Eleven electrical units, 4.2 kg together, hang upright in a robot's cabinet. We need what carries them, 50 a year. Sizes in mm: y from the middle, z from the floor.

1. It screws to two 20 mm square posts at y ±215, with M5 threads at z 577 and 765.
2. Room: z 510 to 800, y ±230.
3. M4 fixings for the units, as (y, z):
 - computer (−165, 722), (9, 722)
 - converters (34, 740), (158, 740); (49, 674), (143, 674)
 - relay (−165, 642), (−55, 642)
 - chopper (−165, 596), (−51, 596)
 - contactors y −14 and 42, z 569 and 637
 - fuses y 110 and 170, z 571 and 635; y 185, z 680 and 764; y −191, z 688 and 756
4. Units are changed from the front; the back can't be reached.
5. Dry, but shaken by ramps.

A flat plate does it: every unit bolts to one plane, and the posts already give depth and stiffness. It is laser-cut from 3 mm S235, 450 × 223 mm, with 5 mm corners and no bends, then zinc plated.

Four 5.5 mm holes take the M5 screws into the posts. They carry the units and the plate's own 2.3 kg: 6.5 × 9.81 = 64 N, about 16 N a screw, so strength isn't the question.

Access is. The 22 unit fixings are 5.4 mm holes for self-clinching M4 nuts, pressed in from behind. They stay put when a screw comes out, so nobody has to reach the back. The lowest holes lie 7 mm above the plate's edge, which leaves 3 mm of steel beyond the nut's body. These holes are drilled in a jig.

The model, in FreeCAD:

```python
"""Back plate. Flat, with y and z of the robot as its x and y."""

import FreeCAD as App
import Part
from FreeCAD import Vector

POST = 20
INNER_POST = (82, 215)
SHELF_T = 3
BACK_Z, BACK_SCREWS = (562, 785), (577, 765)  # the upright mounting plate
CLEAR = {5: 5.5}
CLINCH = {4: (5.4, 7.9, 2)}  # self-clinching nuts: hole, body, its height


def drill(at, d):
    """A cutter for a hole through the plate."""
    return Part.makeCylinder(d / 2, SHELF_T + 2, Vector(at.x, at.y, -1))


def block(x0, x1, y0, y1, z0, z1, r):
    box = Part.makeBox(x1 - x0, y1 - y0, z1 - z0, Vector(x0, y0, z0))
    return box.makeFillet(r, [e for e in box.Edges if e.BoundBox.ZLength > (z1 - z0) / 2])


# the middle of a device on the plate, and the direction of its length
on_back = lambda y, z: (Vector(y, z, 0), Vector(1, 0, 0))
upright = lambda y, z=603: (Vector(y, z, 0), Vector(0, -1, 0))

# size and places of each device, with an ear for an M4 screw at each end
DEVICES = {
    "Computer": ((160, 110, 55), [on_back(-78, 722)]),
    "Converter 24 V": ((110, 70, 36), [on_back(96, 740)]),
    "Converter 12 V": ((80, 55, 28), [on_back(96, 674)]),
    "Safety relay": ((96, 44, 70), [on_back(-110, 642)]),
    "Brake chopper": ((100, 42, 32), [on_back(-108, 596)]),
    "Contactor": ((54, 50, 58), [upright(-14), upright(42)]),
    "Main fuse": ((50, 32, 26), [upright(170)]),
    "Branch fuses": ((50, 76, 30), [upright(110)]),
    "Fuses 24 V": ((70, 34, 28), [upright(185, 722)]),
    "Fuses 12 V": ((54, 34, 28), [upright(-191, 722)]),
}
EAR = 7


def ears(size, place):
    middle, along = place
    return [middle + along * (side * (size[0] / 2 + EAR)) for side in (-1, 1)]


def back_plate_holes():
    return [drill(p, CLINCH[4][0]) for size, places in DEVICES.values() for place in places for p in ears(size, place)]


plate = block(-INNER_POST[1] - POST / 2, INNER_POST[1] + POST / 2, *BACK_Z, 0, SHELF_T, 5)
screw_holes = [drill(Vector(end * INNER_POST[1], z, 0), CLEAR[5]) for end in (-1, 1) for z in BACK_SCREWS]
plate = plate.cut(screw_holes + back_plate_holes())

result = plate
Part.show(result)
```
